This hidden plate holds a wall lamp on plasterboard or on an outlet box, and closes the back of its wiring space; 4,000 are needed a year. Measured from the lamp's centre on the wall, it must take 8-32 box screws 70 or 89 mm apart, up to 20° out of level, and let box wiring through the middle when wanted. The lamp's cover is 111.6 mm square inside. Its top rim, with its inner face 55.8 mm up, hangs by two 3.3 mm holes at 40 mm each side, 8.3 mm off the wall, and is hooked on with the bottom tilted 7° out. Two M4 screws at the same spacing and depth pull a bar up against the plate, 45.8 mm below centre. A 12 mm cord grip rises from the bar's middle, and a steel plate 12.3 mm off the wall needs support at the bottom. The worst load is 47 N down with 21 N m pulling the top outward.

The plate has to bridge a box on two screws, so it is a shallow tray: 2 mm S235, laser cut and folded on all four sides, then zinc plated. The top and side flanges are 11.5 mm deep and stiffen it. The lower flange is 12.3 mm deep, so the steel plate in front stands on it, and a 14 mm gap in its middle clears the cord grip.

The top flange is 1 mm below the cover's rim. This takes up scatter in the bends and leaves room to tilt the lamp on. Its holes are 2.97 mm, a press fit for 3 mm hook pins. The lower flange is tapped M4. Both are drilled after folding, in a jig.

Two pairs of 4.5 mm arc slots give the 20° each way, and four holes take wall screws. A ring of two slots makes the knockout. The weak place is the 5 mm web between the arc slots: on a box the screws share about 21 N m / 42 mm = 500 N.

CAD program (FreeCAD, mm):

```python
"""Mounting plate."""

import math

import FreeCAD as App
import Part
from FreeCAD import Vector

PLATE, PLATE_DEPTH = 114, 16
PLATE_T = 1.2
RIM_HOLES = 8.3
RIM_HOLE_X = 40
HOOK_D = 3
HOOK_PRESS = 0.03
HOOK_GAP = 1
PLATE_SCREW = 4
MOUNT_T, MOUNT_R, MOUNT_W, MOUNT_LIP = 2, 2, 110, 11.5
BOX_SCREWS, BOX_ANGLE = (69.85, 88.9), 20  # NEMA OS 1 outlet boxes: 8-32 screws at 2 3/4 and 3 1/2 inch
KNOCKOUT_D, KNOCKOUT_ANGLE = 20, 78  # broken out for an outlet box
WALL_SCREWS, SCREW_HOLE = (80, 66), 4.5
STEEL_T = 2.5
BAR_H = 10
GRIP_NOTCH = 14
BAR_TOP = PLATE_T + BAR_H
MOUNT_TOP, MOUNT_BOTTOM = PLATE / 2 - PLATE_T - HOOK_GAP, PLATE / 2 - BAR_TOP
MOUNT_FOOT = PLATE_DEPTH - PLATE_T - STEEL_T  # the backing plate stands on the lower flange

ORIGIN = Vector(0, 0, 0)
X, Y, Z = Vector(1, 0, 0), Vector(0, 1, 0), Vector(0, 0, 1)


def arc_slot(radius, width, angle):
    """A slot round the origin, whose centre line runs so many degrees each way from +x."""
    a = math.radians(angle)
    c, s = math.cos(a), math.sin(a)
    inner, outer = radius - width / 2, radius + width / 2
    tip = (radius * c - width / 2 * s, radius * s + width / 2 * c)
    inner_start, inner_end = Vector(inner * c, -inner * s, 0), Vector(inner * c, inner * s, 0)
    outer_start, outer_end = Vector(outer * c, outer * s, 0), Vector(outer * c, -outer * s, 0)
    arcs = [
        Part.Arc(inner_start, Vector(inner, 0, 0), inner_end),
        Part.Arc(inner_end, Vector(tip[0], tip[1], 0), outer_start),
        Part.Arc(outer_start, Vector(outer, 0, 0), outer_end),
        Part.Arc(outer_end, Vector(tip[0], -tip[1], 0), inner_start),
    ]
    wire = Part.Wire([arc.toShape() for arc in arcs])
    return Part.Face(wire).extrude(Z * MOUNT_T)


def flange(width, height):
    """A flange bent up from a fold line along x, with its bend."""
    t, r = MOUNT_T, MOUNT_R
    x = -width / 2

    def bend(radius):
        angles = [math.radians(share * 90) for share in (0, 0.25, 0.5, 0.75, 1)]
        curve = Part.BSplineCurve()
        curve.interpolate(
            [Vector(x, radius * math.sin(a), t + r - radius * math.cos(a)) for a in angles]
        )
        return curve.toShape()

    wall = Part.makePolygon([
        Vector(x, r + t, t + r),
        Vector(x, r + t, height),
        Vector(x, r, height),
        Vector(x, r, t + r),
    ])
    fold = Part.makeLine(Vector(x, 0, t), Vector(x, 0, 0))
    section = Part.Wire([bend(r + t)] + wall.Edges + [bend(r), fold])
    return Part.Face(section).extrude(X * width)


corner = MOUNT_T + MOUNT_R
top, bottom, face = MOUNT_TOP - corner, MOUNT_BOTTOM - corner, MOUNT_W - 2 * corner
middle, foot = (top - bottom) / 2, (face - GRIP_NOTCH) / 2

part = Part.makeBox(face, top + bottom, MOUNT_T, Vector(-face / 2, -bottom, 0))

holes = [
    Part.makeCylinder(SCREW_HOLE / 2, MOUNT_T, Vector(x * WALL_SCREWS[0] / 2, y * WALL_SCREWS[1] / 2, 0))
    for x in (-1, 1)
    for y in (-1, 1)
]
slots = [arc_slot(d / 2, SCREW_HOLE, BOX_ANGLE) for d in BOX_SCREWS]
slots.append(arc_slot(KNOCKOUT_D / 2, MOUNT_T, KNOCKOUT_ANGLE))
for slot in slots:
    holes += [slot, slot.rotated(ORIGIN, Z, 180)]
part = part.cut(holes)

flanges = [flange(face, MOUNT_LIP).translated(Vector(0, top, 0))]
for side in (-1, 1):
    flanges.append(
        flange(foot, MOUNT_FOOT)
        .rotated(ORIGIN, Z, 180)
        .translated(Vector(side * (face - foot) / 2, -bottom, 0))
    )
    # bridge an outlet box
    flanges.append(
        flange(top + bottom, MOUNT_LIP)
        .rotated(ORIGIN, Z, -90 * side)
        .translated(Vector(side * face / 2, middle, 0))
    )
part = part.multiFuse(flanges)

rim_holes = []
for x in (-RIM_HOLE_X, RIM_HOLE_X):
    rim_holes.append(
        Part.makeCylinder((HOOK_D - HOOK_PRESS) / 2, MOUNT_T, Vector(x, MOUNT_TOP, RIM_HOLES), -Y)
    )
    rim_holes.append(
        Part.makeCylinder(PLATE_SCREW / 2, MOUNT_T, Vector(x, -MOUNT_BOTTOM, RIM_HOLES), Y)
    )
part = part.cut(rim_holes)

result = part.removeSplitter()
Part.show(result)
```
